Inside each rubber track of a mower, one beam holds three 144 mm wheels with 22 mm rims in line. Each wheel set is 71.4 mm wide and takes an M12 bolt at both ends. Measured back from the nose at axle height, the middle wheel sits at 390 mm, and the end wheels must slide from 94 to 129 mm and from 693 to 728 mm to tension the track. Two frame tubes, 60 mm wide and 40 mm high, meet the beam's inner side at 295 and 515 mm, centred on the axles, and a rib stands on top at 232. The track's guide horns span 56 mm, pass 50 mm below the axles and go round the end wheels at a 50 mm radius. One end wheel may carry 825 N, and a skid turn pushes the middle one sideways with 500 N. Mud is constant; 2,000 a year.

Every axle needs support at both ends, and the horns need a free path between. That makes a channel open below: 4 mm S235, laser-cut and bent, 80 mm wide outside and 72 mm inside. The wheel sets slip in with 0.6 mm to spare, and their bolts draw the legs tight.

The legs reach 36 mm below the axles, 14 mm above the horn tips. The top web runs only from 140 to 722 mm, since the horns sweep round the end wheels there. Windows 28 mm wide let the wheels rise through the web, with 3 mm beside each rim.

With an end wheel at 728 mm, 825 N acts 183 mm beyond the rear tube: 151 N m, or about 13 MPa. The end slots are 13 mm wide for the M12 bolts. Paint is kept off where axles are clamped.

The part in build123d (millimetres):

```python
"""Track beam. A channel, open below. Origin: in its middle plane, at the height of the axles, under the nose."""

from build123d import *

SIDES = (1, -1)  # left, right
CLEAR = {3: 3.4, 4: 4.5, 5: 5.5, 6: 6.6, 8: 9, 10: 11, 12: 13}  # clearance holes
WHEEL_D = 144
ROAD_WHEEL_Y = 390
BEAM_W, BEAM_T, BEAM_ABOVE, BEAM_BELOW, BEAM_NOSE_R = 80, 4, 42, 36, 31
BEAM_SLOTS, BEAM_WEB, BEAM_WHEEL_SLOT = ((94, 129), (693, 728)), (140, 722), 28  # tension travel; top web, from and to


def inner_face(side, x, thickness):
    """Where a flat piece starts along x, whose inner face is so far from the middle."""
    return x if side > 0 else -x - thickness


def corner(sketch, point):
    return sketch.vertices().sort_by_distance((*point, 0))[0]


def rounded(points, radius):
    """A polygon with round corners: one radius, or one for each corner."""
    radii = radius if isinstance(radius, (list, tuple)) else [radius] * len(points)
    area = sum(a[0] * b[1] - b[0] * a[1] for a, b in zip(points, points[1:] + points[:1]))
    with BuildSketch() as outline:
        Polygon(*(points if area > 0 else points[::-1]), align=None)
        for point, r in zip(points, radii):
            if r:
                fillet(corner(outline, point), r)
    return outline.sketch


def bent(points, t, r):
    """The section of a bent sheet: the points run along one face, the metal lies to their left, r is the inner radius."""
    ways = [(Vector(b) - Vector(a)).normalized() for a, b in zip(points, points[1:])]
    lefts = [Vector(-w.Y, w.X) for w in ways]
    mitres = [lefts[0], *((a + b) / (1 + a.dot(b)) for a, b in zip(lefts, lefts[1:])), lefts[-1]]
    other = [(p[0] + t * m.X, p[1] + t * m.Y) for p, m in zip(points, mitres)]
    near = [r + t if a.cross(b).Z > 0 else r for a, b in zip(ways, ways[1:])]
    return rounded(list(points) + other[::-1], [0, *near, 0, 0, *(2 * r + t - v for v in near[::-1]), 0])


bend = BEAM_ABOVE - 2 * BEAM_T
front, rear = BEAM_SLOTS[0][0], BEAM_SLOTS[1][1]
with BuildPart() as beam:
    with BuildSketch(Plane.XZ.offset(-BEAM_WEB[1])):
        add(bent([(BEAM_W / 2, 0), (BEAM_W / 2, BEAM_ABOVE), (-BEAM_W / 2, BEAM_ABOVE), (-BEAM_W / 2, 0)], BEAM_T, BEAM_T))
    extrude(amount=BEAM_WEB[1] - BEAM_WEB[0])
    with BuildSketch(*[Plane.YZ.offset(inner_face(s, BEAM_W / 2 - BEAM_T, BEAM_T)) for s in SIDES]):
        with BuildLine():
            ThreePointArc((front, BEAM_NOSE_R), (front - BEAM_NOSE_R, 0), (front, -BEAM_NOSE_R))
            Polyline((front, -BEAM_NOSE_R), (BEAM_WEB[0], -BEAM_BELOW), (BEAM_SLOTS[1][0], -BEAM_BELOW), (rear, -BEAM_NOSE_R))
            ThreePointArc((rear, -BEAM_NOSE_R), (rear + BEAM_NOSE_R, 0), (rear, BEAM_NOSE_R))
            Polyline((rear, BEAM_NOSE_R), (BEAM_WEB[1], BEAM_NOSE_R), (BEAM_WEB[1], bend), (BEAM_WEB[0], bend), (BEAM_WEB[0], BEAM_NOSE_R), (front, BEAM_NOSE_R))
        make_face()
    extrude(amount=BEAM_T)
    with BuildSketch(Plane.YZ):
        for a, b in BEAM_SLOTS:
            with Locations(((a + b) / 2, 0)):
                SlotCenterToCenter(b - a, CLEAR[12])
        with Locations((ROAD_WHEEL_Y, 0)):
            Circle(CLEAR[12] / 2)
    extrude(amount=BEAM_W, both=True, mode=Mode.SUBTRACT)
    with BuildSketch(Plane.XY.offset(bend)):  # the wheels rise through the web
        for a, b in (*BEAM_SLOTS, (ROAD_WHEEL_Y, ROAD_WHEEL_Y)):
            with Locations((0, (a + b) / 2)):
                RectangleRounded(BEAM_WHEEL_SLOT, b - a + WHEEL_D - 12, 3)
    extrude(amount=2 * BEAM_T, mode=Mode.SUBTRACT)

result = beam.part
```
